This part leads melt from a press's nozzle into a mould for polycarbonate discs. Depths are from the cavity face, toward the nozzle.
- It sits in an insert bored 15.18 mm to a depth of 4.7, 22 mm from 5 to 36.5, and 34 mm to 60.3. The two wider bores each have a lead-in at the nozzle end, 1.2 mm long and 30° a side. A ring with a 26 mm hole closes the back at 60.5.
- The first 1.5 mm stays free for a punch, which pushes a soft slug up the sprue.
- Nozzle: tip radius 10 mm, hole 3 mm. It can reach in through the ring.
- Melt: 350 °C, 400 bar, every 5 s. The set sprue pulls out toward the cavity.
- Water at up to 120 °C and 8 bar comes and goes by two opposite 6 mm holes at 49.5.
- A 3 mm pin stands 3 mm out of the step at 36.5, 14 mm off axis, a quarter-turn from those holes.
- 40 a year.

The bush has to pass melt, seat the nozzle and carry water close to the sprue. Stainless 420 stands the water, and hardening protects the nozzle seat. It is turned, fluted, hardened and ground; sprue and seat are spark-eroded and polished.

The sprue widens from 3.1 mm at the seat to 5.3 at the cavity, about 1.5° a side, so it pulls free. The seat's 11 mm radius makes a 10 mm nozzle touch close round the hole. A 22 mm recess lets the nozzle in, which shortens the sprue to 41 mm in a 59 mm bush.

Two flutes and a ring groove take water to within 4.6 mm of the sprue. Beside the recess the flutes are only 3 mm deep, which leaves 3 mm of wall. An O-ring at each end seals them, and a 3.6 mm hole on the pin keeps them at the ports.

The 15.15 mm tip leaves melt a slit of only 0.015 mm. Melt pushes the bush back with π/4 × 15.15² × 40 = 7.2 kN, which its broad end passes to the ring.

The model, in CadQuery:

```python
"""Sprue bush. Its tip is at z = 0, 1.5 mm from the cavity face, and z runs toward the nozzle."""

from math import radians, tan
import cadquery as cq

CUT_D = 15.15
GATE_D = CUT_D + 0.03  # the insert's bore round the tip
PLAY = 0.03
EDGE = 0.4
ROOT = 0.5
SEAL_WIDE = 2.65
NOZZLE_R = 11
SPRUE_L = 41
SPRUE_PIN_AT = (0, 14, 35)

spigot_r = (GATE_D - PLAY) / 2
body_r = 21.94 / 2
head_r = 33.94 / 2

# turned half section, with its seal and water grooves
bush = (
    cq.Workplane("XZ")
    .moveTo(5.3 / 2, 0)
    .lineTo(spigot_r, 0)
    .lineTo(spigot_r, 4 - ROOT)
    .tangentArcPoint((ROOT, ROOT))
    .lineTo(body_r - EDGE, 4)
    .lineTo(body_r, 4 + EDGE)
    .lineTo(body_r, 5.5)
    .lineTo(18.7 / 2, 5.5)
    .lineTo(18.7 / 2, 5.5 + SEAL_WIDE)
    .lineTo(body_r, 5.5 + SEAL_WIDE)
    .lineTo(body_r, 10.5)
    .lineTo(14 / 2, 10.5)
    .lineTo(14 / 2, 16.5)
    .lineTo(body_r, 16.5)
    .lineTo(body_r, 35 - ROOT)
    .tangentArcPoint((ROOT, ROOT))
    .lineTo(head_r - EDGE, 35)
    .lineTo(head_r, 35 + EDGE)
    .lineTo(head_r, 54.3)
    .lineTo(30.7 / 2, 54.3)
    .lineTo(30.7 / 2, 54.3 + SEAL_WIDE)
    .lineTo(head_r, 54.3 + SEAL_WIDE)
    .lineTo(head_r, 59 - EDGE)
    .lineTo(head_r - EDGE, 59)
    .lineTo(22 / 2 + EDGE, 59)
    .lineTo(22 / 2, 59 - EDGE)
    .lineTo(22 / 2, SPRUE_L + 1.5)
    .lineTo(3 / 2, SPRUE_L + 1.5)
    .close()
    .revolve(360, (0, 0), (0, 1))
)

# water flutes
for side in (-1, 1):
    for start, end, depth in ((30.5, 51.5, 3), (11.5, 38, 10)):
        flute = (
            cq.Workplane("XY", origin=(side * (17 - depth / 2), 0, (start + end) / 2))
            .box(depth, 7, end - start)
            .edges("|X")
            .fillet(3.4)
        )
        bush = bush.cut(flute)

# pin hole, with its drill point
pin_hole = (
    cq.Workplane("XZ", origin=SPRUE_PIN_AT)
    .polyline([(0, 0), (3.6 / 2, 0), (3.6 / 2, 4), (0, 4 + 3.6 / 2 * tan(radians(20)))])
    .close()
    .revolve(360, (0, 0), (0, 1))
)
bush = bush.cut(pin_hole)

# nozzle seat
seat = cq.Workplane("XY", origin=(0, 0, SPRUE_L + NOZZLE_R)).sphere(NOZZLE_R, angle1=-90, angle2=-30)
result = bush.cut(seat)
```
